Beside the little finger of a hand exoskeleton, this part guides a slider that bends the finger's middle joint. Datum: that joint's axis; x toward the fingertip, y off the finger's back, z outward from the finger's middle.

- Two rollers, 6 mm in diameter, run on a 30 mm radius about the joint, at 111° and 143° from x with the finger straight. They move 81° toward the tip and occupy z = 4.3 to 6.8; their axles end at 7.
- Each presses on the track with up to about 90 N, in opposite directions.
- The room is z = 4.5 to 10, between the slider's clearance and a side plate.
- Two 3 mm rods hold it, at (-39.5, 21.5) and (-30, 21.5).
- A flat support lies at y = 12.6, from x = -29 to -10.
- A 2.2 mm screw at (16.2, 15.1) ties it to its opposite number, with its head on this part.
- Smooth running, dry; 30 a year.

A smooth, dry track points to acetal, milled from sheet; a printed track would be rougher, and 30 a year don't pay for a mould.

The part fills the 5.5 mm of room. The track is a groove 6.2 mm wide and 3 mm deep, not a slot, so its 2.5 mm floor ties the two rails together when the rollers push them apart. The floor also clears the axles' ends by 0.5 mm. The groove allows 1° beyond the travel at each end, so it never stops the finger.

The outline is a crescent: 10 mm deep at its ends and about 13 mm in the middle, with rails of some 3.5 mm there. The heel stands on the flat support, and a tail carries two reamed 3.03 mm holes for the rods. A small boss inside the arc has a 2.4 mm hole for the screw, which keeps the free nose from spreading.

The model, in FreeCAD:

```python
"""Little outer arch.

The origin lies 42 behind the joint's axis, and at the middle of the part's thickness, which is z = 7.25 in the brief. The axes point the same way as the brief's.
"""

import math
import FreeCAD as App
import Part
from FreeCAD import Vector

CLEAR = {2: 2.4, 2.2: 2.6, 2.5: 2.9, 2.9: 3.4, 3: 3.4, 4: 4.5}
PIN_D = 3
REAMED_PLAY = 0.03
ARCH_T = 5.5
TIES = [(2.5, 21.5), (12, 21.5)]
TIE_BOSS = 4.25
ROLLER = (3, 6, 2.5, 4.2, 4.5)
ROLLER_PLAY = 0.2
LITTLE_FINGER = dict(joint=42, radius=30, front=111, span=32, travel=(0, 81), ties=TIES, tip=(15.5, 35), link=24.8, knee=(6.5, 15.5), prong=(16, 1.8), ring=(15, 25), bore=17, nose=30, cradle=10)
ARCH_END, ARCH_CREST, ARCH_BELLY, OVERRUN, GROOVE_DEPTH = 5, 1.8, 1.5, 1, 3
NOSE_TIE_INSET = 7.8
NOSE_TIE_BACK = 14
NOSE_TIE_BOSS = 2.8


def polar(r, angle, centre=(0, 0)):
    return centre[0] + r * math.cos(math.radians(angle)), centre[1] + r * math.sin(math.radians(angle))


def heading(a, b):
    return math.degrees(math.atan2(b[1] - a[1], b[0] - a[0]))


def meet(a, ra, b, rb):
    """The point at ra from a and rb from b, on the left of the line from a to b."""
    d = math.dist(a, b)
    return polar(ra, heading(a, b) + math.degrees(math.acos((ra * ra + d * d - rb * rb) / (2 * ra * d))), a)


def slot_ends(guide, overrun=OVERRUN):
    return guide["front"] - guide["travel"][1] - overrun, guide["front"] + guide["span"] - guide["travel"][0] + overrun


def nose_tie(finger):
    return polar(finger["radius"] - NOSE_TIE_INSET, slot_ends(finger)[0] + NOSE_TIE_BACK, (finger["joint"], 0))


def arc(a, b, c):
    return Part.Arc(*(Vector(x, y, 0) for x, y in (a, b, c))).toShape()


def line(a, b):
    return Part.LineSegment(Vector(a[0], a[1], 0), Vector(b[0], b[1], 0)).toShape()


def strip(*eyes):
    """Circles (x, y, radius), each joined to the next by their outer tangents."""
    faces = []
    for (*a, ra), (*b, rb) in zip(eyes, eyes[1:]):
        along, lean = heading(a, b), math.degrees(math.acos((ra - rb) / math.dist(a, b)))
        faces.append(Part.Face(Part.Wire([
            arc(polar(ra, along + lean, a), polar(ra, along + 180, a), polar(ra, along - lean, a)),
            line(polar(ra, along - lean, a), polar(rb, along - lean, b)),
            arc(polar(rb, along - lean, b), polar(rb, along, b), polar(rb, along + lean, b)),
            line(polar(rb, along + lean, b), polar(ra, along + lean, a)),
        ])))
    return faces


def arc_slot(r, width, start, end, centre=(0, 0)):
    inner, outer, middle = r - width / 2, r + width / 2, (start + end) / 2
    return Part.Face(Part.Wire([
        arc(*(polar(inner, a, centre) for a in (start, middle, end))),
        arc(polar(inner, end, centre), polar(width / 2, end + 90, polar(r, end, centre)), polar(outer, end, centre)),
        arc(*(polar(outer, a, centre) for a in (end, middle, start))),
        arc(polar(outer, start, centre), polar(width / 2, start - 90, polar(r, start, centre)), polar(inner, start, centre)),
    ]))


def stop_slot(r, pin, play, start, end, centre=(0, 0)):
    """A pin runs clear of its sides, and meets its ends at start and end."""
    short = math.degrees((play / 2 - 0.05) / r)
    return arc_slot(r, pin + play, start + short, end - short, centre)


def crescent(nose, heel, end, outer, inner):
    """Round ends about two points, and between them two arcs; over the chord, the outer one rises to outer plus end, and the inner one to inner less end."""
    half = math.dist(nose, heel) / 2
    wide, flat = ((half * half + height * height) / (2 * height) for height in (outer, inner))
    above, below = meet(nose, wide, heel, wide), meet(nose, flat, heel, flat)
    top, under = [polar(end, heading(above, p), p) for p in (nose, heel)], [polar(end, heading(p, below), p) for p in (nose, heel)]
    middle = (nose[0] + heel[0]) / 2, (nose[1] + heel[1]) / 2
    return Part.Face(Part.Wire([
        arc(top[1], polar(wide + end, heading(above, middle), above), top[0]),
        arc(top[0], polar(end, heading(heel, nose), nose), under[0]),
        arc(under[0], polar(flat - end, heading(below, middle), below), under[1]),
        arc(under[1], polar(end, heading(nose, heel), heel), top[1]),
    ]))


def polygon(points):
    return Part.Face(Part.makePolygon([Vector(x, y, 0) for x, y in points + points[:1]]))


def slab(face, low, high):
    """Extrudes a face between two heights."""
    return face.translated(Vector(0, 0, low)).extrude(Vector(0, 0, high - low))


def arch_outline(guide, end, belly, overrun):
    """A crescent round the rollers' track, which is an arc about the wearer's joint, and its tail, as overlapping faces."""
    centre, r, ties = (guide["joint"], 0), guide["radius"], guide["ties"]
    front, rear = slot_ends(guide, overrun)
    nose, heel, height = polar(r, front, centre), polar(r, rear, centre), r * (1 - math.cos(math.radians(rear - front) / 2))
    back = heading(centre, ties[1]) - math.degrees(math.acos((r + end - TIE_BOSS) / math.dist(centre, ties[1])))
    return [
        crescent(nose, heel, end, height + ARCH_CREST, height - belly),
        *strip((*ties[0], TIE_BOSS), (*ties[1], TIE_BOSS), (*heel, end)),
        *strip((*ties[1], TIE_BOSS), (*polar(r, back, centre), end)),
        polygon([ties[1], heel, polar(r, back, centre)]),
    ]


def track(guide, overrun):
    return stop_slot(guide["radius"], ROLLER[1], ROLLER_PLAY, *slot_ends(guide, overrun), (guide["joint"], 0))


finger = LITTLE_FINGER

centre, r, front, tie = (finger["joint"], 0), finger["radius"], slot_ends(finger)[0], nose_tie(finger)
blend = [(*polar(r - 2, front + back, centre), NOSE_TIE_BOSS) for back in (0, 3 * NOSE_TIE_BACK)]

outline = arch_outline(finger, ARCH_END, ARCH_BELLY, OVERRUN)
outline += strip(blend[0], (*tie, NOSE_TIE_BOSS), blend[1])
outline.append(polygon([blend[0][:2], tie, blend[1][:2]]))
slabs = [slab(face, -ARCH_T / 2, ARCH_T / 2) for face in outline]
arch = slabs[0].multiFuse(slabs[1:]).removeSplitter()

# The two inner corners where the nose tie's boss meets the crescent
upright = [e for e in arch.Edges if e.BoundBox.ZLength > ARCH_T / 2]
corners = [
    min(upright, key=lambda e: e.CenterOfMass.distanceToPoint(Vector(x, y, 0)))
    for x, y in (polar(r - ARCH_END, front - 5, centre), blend[1][:2])
]
arch = arch.makeFillet(4, corners)

# Tie holes
for (x, y), d in [(p, PIN_D + REAMED_PLAY) for p in finger["ties"]] + [(tie, CLEAR[2])]:
    arch = arch.cut(Part.makeCylinder(d / 2, ARCH_T + 2, Vector(x, y, -ARCH_T / 2 - 1)))

# The rollers' groove, open at the bottom
arch = arch.cut(slab(track(finger, OVERRUN), -ARCH_T / 2, GROOVE_DEPTH - ARCH_T / 2))

result = arch
Part.show(result)
```
